Design the piece that closes the front of a tilting table's drive housing, clamps the outer ring of its main bearing and carries the shaft seal against flood coolant. Measured from the housing's front face, the bearing (190 mm outside) lies 5 mm deep in a 190 mm bore, twelve M5 threads sit on a 202 mm circle, and the swinging cradle begins 24 mm in front. A 160 mm shaft land turns inside; it takes a 160 x 180 x 10 seal and, in front of that, a V-ring 8 mm wide that needs a flat face to wipe, while cuts push up to 2.1 kN along the axis. Bearing depth varies from unit to unit, and 150 units are built a year.

One turned ring of C45 does all three jobs: a spigot presses on the bearing, a flange takes the screws, and the bore holds the seal.

The spigot is faced 0.1 mm longer than the measured bearing depth. The screws close that gap, so the bearing is clamped first and the flange then seats on the housing. Fitting to measure is cheaper at 150 a year than holding every depth to a few hundredths. An O-ring groove in the spigot seals the housing bore.

The flange is 216 mm across and stands 10 mm proud; with the V-ring that makes 18 of the 24 mm. M5 heads are sunk 5.5 mm to stay below the face. A wall 2 mm thick remains in front of the seal, 0.5 mm clear of the shaft, so that a coolant jet can't strike the lip. Seal seat and spigot are turned in one chucking to keep the lip concentric.

The model, in FreeCAD:

```python
"""Outer retainer. Its axis is z; the housing's front face lies at z = 240, and z grows towards the cradle."""

import math
import FreeCAD as App
import Part
from FreeCAD import Vector

UP = Vector(0, 0, 1)
CLEARANCE = {3: 3.4, 4: 4.5, 5: 5.5, 6: 6.6, 8: 9, 10: 11, 12: 13.5, 16: 17.5}
COUNTERBORE = {3: 6.5, 5: 9.5, 6: 11, 8: 14.5, 10: 17.5, 12: 20}
PILOT = 0.02  # off the radius of a spigot that locates
LEAD = 0.5  # lead-in chamfer
SHIELD_T, SHIELD_GAP = 2, 0.5


def bolted(mouths, way, size, thick, sink):
    """Cutters for counterbored screw holes that run out through the far face."""
    cutters = []
    for p in mouths:
        cutters.append(Part.makeCylinder(CLEARANCE[size] / 2, thick + 2, p - way * (thick + 1), way))
        cutters.append(Part.makeCylinder(COUNTERBORE[size] / 2, sink + 1, p - way * sink, way))
    return cutters


def every(step, first=0):
    return [first + step * k for k in range(round(360 / step))]


def polar(r, angle):
    return r * math.cos(math.radians(angle)), r * math.sin(math.radians(angle))


def bolt_circle(r, z, angles):
    return [Vector(*polar(r, a), z) for a in angles]


BASE_X1 = 480
HOUSING_FRONT = 239
TILT_X = BASE_X1 - 1
TILT_SEAT = 95
TILT_Z1 = 235
TILT_LAND = 80
TILT_SEAL_R = 90
TILT_FRONT = TILT_X - HOUSING_FRONT
RETAINER_R = 108
RETAINER_BOLT_R = 101
RETAINER_FACE = TILT_FRONT + 10
TILT_SEAL_Z = RETAINER_FACE - SHIELD_T
OUTER_RETAINER_GAP = 0.1
OUTER_RETAINER = [(TILT_SEAL_R, TILT_Z1, LEAD), (TILT_SEAT - PILOT, TILT_Z1, LEAD), (TILT_SEAT - PILOT, TILT_FRONT + OUTER_RETAINER_GAP),
                  (RETAINER_R, TILT_FRONT + OUTER_RETAINER_GAP, LEAD), (RETAINER_R, RETAINER_FACE, 1), (TILT_LAND + SHIELD_GAP, RETAINER_FACE, 0.3),
                  (TILT_LAND + SHIELD_GAP, TILT_SEAL_Z), (TILT_SEAL_R, TILT_SEAL_Z)]
OUTER_RETAINER_GROOVES = [(TILT_SEAT - 1.6, TILT_Z1 + 1.4, TILT_Z1 + 4)]  # O-ring 186 x 2
OUTER_RETAINER_HOLES = bolted(bolt_circle(RETAINER_BOLT_R, RETAINER_FACE, every(30)), UP, 5, RETAINER_FACE - TILT_FRONT - OUTER_RETAINER_GAP, sink=5.5)


def chamfered(corners):
    """A turned outline of (r, z) or (r, z, chamfer) corners, with its chamfers drawn in."""
    points = []
    for before, here, after in zip(corners[-1:] + corners[:-1], corners, corners[1:] + corners[:1]):
        if len(here) == 2:
            points.append(here)
            continue
        for other in (before, after):
            step = here[2] / math.dist(here[:2], other[:2])
            points.append((here[0] + (other[0] - here[0]) * step, here[1] + (other[1] - here[1]) * step))
    return points


def profile(points):
    corners = [Vector(r, 0, z) for r, z in points]
    return Part.Face(Part.makePolygon(corners + corners[:1]))


def half_section(corners, grooves=()):
    """The section of a turned piece; a groove is (root radius, z from, z to)."""
    section = profile(chamfered(corners))
    for root, z0, z1 in grooves:
        section = section.cut(profile([(root, z0), (root + 3, z0), (root + 3, z1), (root, z1)])).Faces[0]
    return section


retainer = half_section(OUTER_RETAINER, OUTER_RETAINER_GROOVES).revolve(Vector(0, 0, 0), UP, 360)
retainer = retainer.cut(OUTER_RETAINER_HOLES)

result = retainer
Part.show(result)
```
